Two thigh housings of a walking trainer slide over each other when the leg length is set. The wiper closes the gap at the free end of the upper cover, so that fluff and cleaning fluid stay out.

- It is glued under the upper cover, across the thigh. The surface it wipes is 2.1 mm below.
- Side seals close the edges 32 mm either side of the middle.
- The lower cover has two rows of screws, 134 mm apart along the thigh, with heads 5.7 mm across. The wiper travels 120 mm between them and must not run onto a head.
- It moves only during fitting, by hand, so drag should be low.
- Disinfectant reaches it.
- Two on each device, 120 a year.

A soft strip that is always slightly squeezed seals this gap without close tolerances. Foam 3 mm thick in a 2.1 mm gap is pressed by 0.9 mm, or 30%. That follows small errors in the sheet covers and still slides by hand.

The foam is closed-cell, since open cells would soak up cleaning fluid and carry it inside.

The screws limit the width. Between the heads there are 134 − 5.7 = 128.3 mm, and the travel takes 120, so 8.3 mm remain. A strip 6 mm wide keeps about 1.1 mm from the heads at both ends of its travel. It is 64 mm long, and so meets the side seals at both ends.

A plain rectangle cut from sheet needs no mould, and a worn one is quickly replaced.

The model, in CadQuery:

```python
"""Cover wiper. x runs along the thigh from the knee axis, y across it from the middle; z = 0 is the face glued to the upper cover."""

import cadquery as cq

PLATE_OUT = 32
SEAL_T, WIPER_FROM, WIPER_TO = 3, 248, 254  # foam strips that shut the gap between the two housings; the wiper runs between the lower cover's screws


def make_cover_wiper():
    return (
        cq.Workplane("XY", origin=((WIPER_FROM + WIPER_TO) / 2, 0, -SEAL_T))
        .rect(WIPER_TO - WIPER_FROM, 2 * PLATE_OUT)
        .extrude(SEAL_T)
    )


result = make_cover_wiper()
```
